A camera head turns endlessly on a fixed post, which I'd like you to design. Zero is the top of its foot plate, which has a 30 mm hole and four M6 threads on an 80 circle.

Bearings of 50 bore, 16 wide, sit at 48 and 88 mm; below them a lip seal runs on 58 mm, from 38 to 46. A fixed gear with a 50 bore and a 6 mm key fills 104 to 125 and holds the head down. A slip ring, 22 across and 40 long, hangs in the post's top from a flange with three M4 on a 37 circle. The cable enters from below by a flameproof gland, M20 x 1.5, 15 long. The inside belongs to a flameproof room. Its flame path is the gap between the post and the head's 50.2 bore, from 66 to 86 mm.

The head weighs up to 31 kg, centred 240 mm up; allow 3 g sideways. Outdoors, wet. One per robot, 200 robots a year.

Sideways shock gives 31 x 9.81 x 3 x 0.192 = 175 N m at the lower bearing's shoulder. On the 50 mm section with its 18.5 bore that is about 15 MPa, so the neighbours set the sizes and strength doesn't.

I turn it from 304, which needs no coating under the seal. A 100 mm flange, 10 thick, takes the four screws, and a 29.95 spigot centres it in the plate. The 58 mm seal track ends at 48 in a shoulder for the lower bearing. From there 50 mm runs to the top at 132, with a key seat for the gear and, at 125, a circlip groove that holds gear and head down. Between the bearings it stays plain and at full size, because the flame path lies there.

Inside, the M20 x 1.5 thread is 18 deep, so the gland's full 15 mm engage. The bore opens to 24 for the top 50 mm, where the slip ring hangs.

The model, in build123d:

```python
"""Spindle. A barrier gland in its foot takes the mast cable into the flameproof room, to which its bore and the slip ring belong."""

import math
from build123d import *

SKIRT_Z = 857
SPUR_FACE = 12
LOW = (Align.CENTER, Align.CENTER, Align.MIN)
CUT = Mode.SUBTRACT


def sin(degrees):
    return math.sin(math.radians(degrees))


def cos(degrees):
    return math.cos(math.radians(degrees))


def ring_of(d, count, start=0):
    """Points on a pitch circle."""
    return [(d / 2 * cos(start + 360 * k / count), d / 2 * sin(start + 360 * k / count)) for k in range(count)]


def turned(*points):
    """The half section of a round piece: corners (diameter, z) or (diameter, z, chamfer); a bare number is the radius of an arc to the next corner."""
    corners = [p for p in points if isinstance(p, tuple)]
    arcs = {sum(isinstance(q, tuple) for q in points[:k]): p for k, p in enumerate(points) if not isinstance(p, tuple)}
    spots, cut = [Vector(p[0] / 2, p[1]) for p in corners], []
    for k, p in enumerate(spots):
        near = (spots[k - 1], spots[(k + 1) % len(spots)])
        cut.append([p + (q - p).normalized() * corners[k][2] for q in near] if len(corners[k]) > 2 else [p])
    edges = []
    for k, corner in enumerate(cut):
        a, b = cut[k - 1][-1], corner[0]
        if k in arcs:
            r, chord = arcs[k], b - a
            rise = math.copysign(abs(r) - math.sqrt(r * r - chord.length**2 / 4), r)
            edges.append(Edge.make_three_point_arc(a, (a + b) / 2 + Vector(chord.Y, -chord.X).normalized() * rise, b))
        else:
            edges.append(Edge.make_line(a, b))
        if len(corner) == 2:
            edges.append(Edge.make_line(*corner))
    return Plane.XZ * Face(Wire(edges))


def rounds(plane, points, d, height, mode=Mode.ADD):
    """Round bosses that stand on a plane; a negative height goes into it."""
    with Locations(*[plane.location * Pos(*p, min(height, 0)) for p in points]):
        Cylinder(d / 2, abs(height), align=LOW, mode=mode)


def holes(plane, points, d, depth):
    """Holes that go into a face. Those of a thread's size are tapped."""
    rounds(plane, points, d, -depth, CUT)


def top(z):
    return Plane.XY.offset(z)


def radial(angle, r, z):
    """The tangent plane on a round piece."""
    return Plane((r * cos(angle), r * sin(angle), z), x_dir=(0, 0, 1), z_dir=(cos(angle), sin(angle), 0))


def key_seat(plane, length, width, depth):
    """A round-ended seat for a parallel key, along the plane's x."""
    with BuildSketch(plane) as seat:
        SlotOverall(length, width)
    extrude(seat.sketch, -depth, mode=CUT)


SPINDLE_SEATS, GEAR_Z = (905, 945), 970
CIRCLIP_Z = GEAR_Z + SPUR_FACE
SPINDLE_TOP, SPINDLE_KEY = CIRCLIP_Z + 7, (radial(0, 25, GEAR_Z + 1 - SKIRT_Z), 16, 6, 3.5)
SPINDLE_SPIGOT = 6
GLAND_THREAD = 18

seat, clip, end = (z - SKIRT_Z for z in (SPINDLE_SEATS[0], CIRCLIP_Z, SPINDLE_TOP))
foot, gland = -SPINDLE_SPIGOT, GLAND_THREAD - SPINDLE_SPIGOT
with BuildPart() as p:
    revolve(turned((20, foot, 0.5), (29.95, foot, 0.5), (29.95, 0), (100, 0, 0.5), (100, 10, 1), (58, 10), (58, seat, 1), (50, seat),
                   (50, clip), (47, clip), (47, clip + 2.15), (50, clip + 2.15), (50, end, 0.5),  # groove to DIN 471
                   (24, end), (24, end - 50), (18.5, end - 50), (18.5, gland), (20, gland)))
    holes(top(10), ring_of(80, 4), 6.6, 10)
    holes(top(end), ring_of(37, 3, 60), 4, 13)
    key_seat(*SPINDLE_KEY)

result = p.part
```
